- Half of a split clamp that holds a drone's arm tube to a flat plate. The tube is 30 mm outside, 1 mm wall.
- Datum: the tube's axis. The plate's face lies 24 mm from it.
- The plate has two 4.5 mm holes, 19.5 mm each side of the axis. M4 screws enter there and reach 9 mm past its face.
- The opposite half has matching holes. Its M4 screws reach 7.7 mm into this half.
- In every second one, a 3 x 12 mm spring pin on the centreline, pressed in from the tube's side until it meets the plate, must enter a 3.1 mm hole in the tube and stop it turning.
- Neighbouring parts leave 15 mm along the tube.
- Worst load: 730 N across the tube, from 90 N of thrust at the arm's end.
- Outdoor use with vibration.
- 960 a year.

The clamp has to grip a thin tube, locate it and take screws from both sides. I mill it from 6061 block, 48 mm wide and 12 mm along the tube, then anodise it.

The half stops 0.3 mm short of the tube's axis. Two halves therefore leave a 0.6 mm gap, and the screws close on the tube and not on each other.

One M4 thread runs right through at each side. The two screws use 9 and 7.7 mm of its 23.7 mm, so they cannot meet. The load is 365 N a screw, which 7.7 mm of thread carries easily. Each hole has 2.5 mm of metal towards the bore and 2.5 mm outside, which sets the width.

The 3 mm pin hole crosses 9 mm of solid metal behind the bore. That leaves 3 mm of pin to pass the tube's wall.

The part in FreeCAD (millimetres):

```python
"""Tapped clamp."""

import FreeCAD as App
import Part
from FreeCAD import Vector

CLAMP_SIZE = 48
CLAMP_T = 12
CLAMP_GAP = 0.6
CLAMP_BOLT = 19.5
TUBE_D = 30
CLAMP_PIN = (3, 12)  # a spring pin through one clamp of each pair clocks the tube

CLAMP_BACK = Vector(0, CLAMP_SIZE / 2, 0)


def drill(shape, d, depth, plane, at=((0, 0),)):
    holes = [Part.makeCylinder(d / 2, depth, plane + Vector(x, 0, z), Vector(0, -1, 0)) for x, z in at]
    return shape.cut(holes)


def clamp_half(hole, pinned=False):
    """Half of a tube clamp: the tube lies along z, the back is at +y."""
    x, y, z = CLAMP_SIZE / 2, CLAMP_SIZE / 2, -CLAMP_T / 2
    c = 0.5
    face = Part.Face(Part.makePolygon([
        Vector(-x, CLAMP_GAP / 2, z),
        Vector(x, CLAMP_GAP / 2, z),
        Vector(x, y - c, z),
        Vector(x - c, y, z),
        Vector(-x + c, y, z),
        Vector(-x, y - c, z),
        Vector(-x, CLAMP_GAP / 2, z),
    ]))
    clamp = face.extrude(Vector(0, 0, CLAMP_T))
    clamp = clamp.cut(Part.makeCylinder(TUBE_D / 2, CLAMP_T + 2, Vector(0, 0, z - 1)))
    clamp = drill(clamp, hole, CLAMP_SIZE, CLAMP_BACK, [(-CLAMP_BOLT, 0), (CLAMP_BOLT, 0)])
    if pinned:
        clamp = drill(clamp, *CLAMP_PIN, CLAMP_BACK)
    return clamp.removeSplitter()


def make_tapped_clamp():
    return clamp_half(4, pinned=True)


result = make_tapped_clamp()
Part.show(result)
```
